- A hinge pin for nine joints of a robot hand: four knuckles, four fingertip joints and the thumb's root. It must come out again for repair.
- Each joint is a fork, 14 mm over its outer faces (washers included), with 4 mm bores. The inner member turns on bushes bored 4 mm.
- From the far side comes a headed M2.5 screw with 4.5 mm under its head. Tightening it must not pinch the fork.
- Heads may sit in recesses 8.3 mm across and stand out 2.5 mm at most.
- Fingertip joints: 775 N across the pin. The fork's cheeks are centred 12.7 mm apart, the bushes 8 mm.
- Thumb root: a 7.1 N m couple, from 80 N sideways at 89 mm. The fork's cheeks are centred 11 mm apart, the bushes 4.8 mm.
- The ends are visible. 4,500 a year.

4,500 small round parts suit bar turning, and 303 stainless cuts cleanly and stays bright without plating.

The shank is 3.97 mm across and 14.1 mm long, +0.05/0. The screw's head stops on the pin's own end, at least 0.05 mm clear of the fork, if the fork is 14.05 mm wide at most, washers included; I ask that of the forks' designers. A shank of just 14 mm would end 0.05 mm inside the widest fork, and the screw would squeeze it. The M2.5 bore is 6.5 mm deep, which leaves the other 7.6 mm solid.

The head is 5.8 mm across and 1.4 mm high, inside the recess and below the limit. Its slot, 1.1 mm wide and 0.7 mm deep, takes a plain screwdriver.

At a fingertip joint, 775 N in double shear on the hollow section (7.5 mm²) is 52 MPa. Bending asks more: 388 N on each cheek, 2.35 mm from the bush's centre, makes 176 MPa there, which cold-drawn 303 bears well. The thumb root is harder. The couple puts about 650 N on each cheek, 3.1 mm from the bush's centre. On the hollow section that is up to 390 MPa, close to what cold-drawn 303 bears. I keep one pin for all joints, but this one needs a load test.

CAD program (OpenSCAD, mm):

```openscad
// Pivot pin.

$fn = 96;

PIVOT_D = 4;
PIVOT_L = 14.1;  // the length is +0.05/0, for forks of 14.05 at most
PIVOT_PLAY = 0.03;
HEAD_D = 5.8;
HEAD_H = 1.4;
HEAD_SLOT = [1.1, 0.7];
PIVOT_THREAD = 2.5;
PIVOT_BORE_L = 6.5;
eps = 0.01;

// A turned pin under a slotted head, whose underside is at z = 0.
module headed(shank) {
    difference() {
        rotate_extrude()
            polygon(concat(shank, [
                [HEAD_D / 2, 0],
                [HEAD_D / 2, HEAD_H - 0.4],
                [HEAD_D / 2 - 0.4, HEAD_H],
                [0, HEAD_H]
            ]));
        translate([-HEAD_SLOT[0] / 2, -HEAD_D / 2 - eps, HEAD_H - HEAD_SLOT[1]])
            cube([HEAD_SLOT[0], HEAD_D + 2 * eps, HEAD_SLOT[1] + eps]);
    }
}

shank = (PIVOT_D - PIVOT_PLAY) / 2;
bore = PIVOT_THREAD / 2;
floor_z = PIVOT_BORE_L - PIVOT_L;

headed([
    [0, floor_z],
    [bore, floor_z],
    [bore, -PIVOT_L],
    [shank - 0.2, -PIVOT_L],
    [shank, 0.3 - PIVOT_L],
    [shank, 0]
]);
```
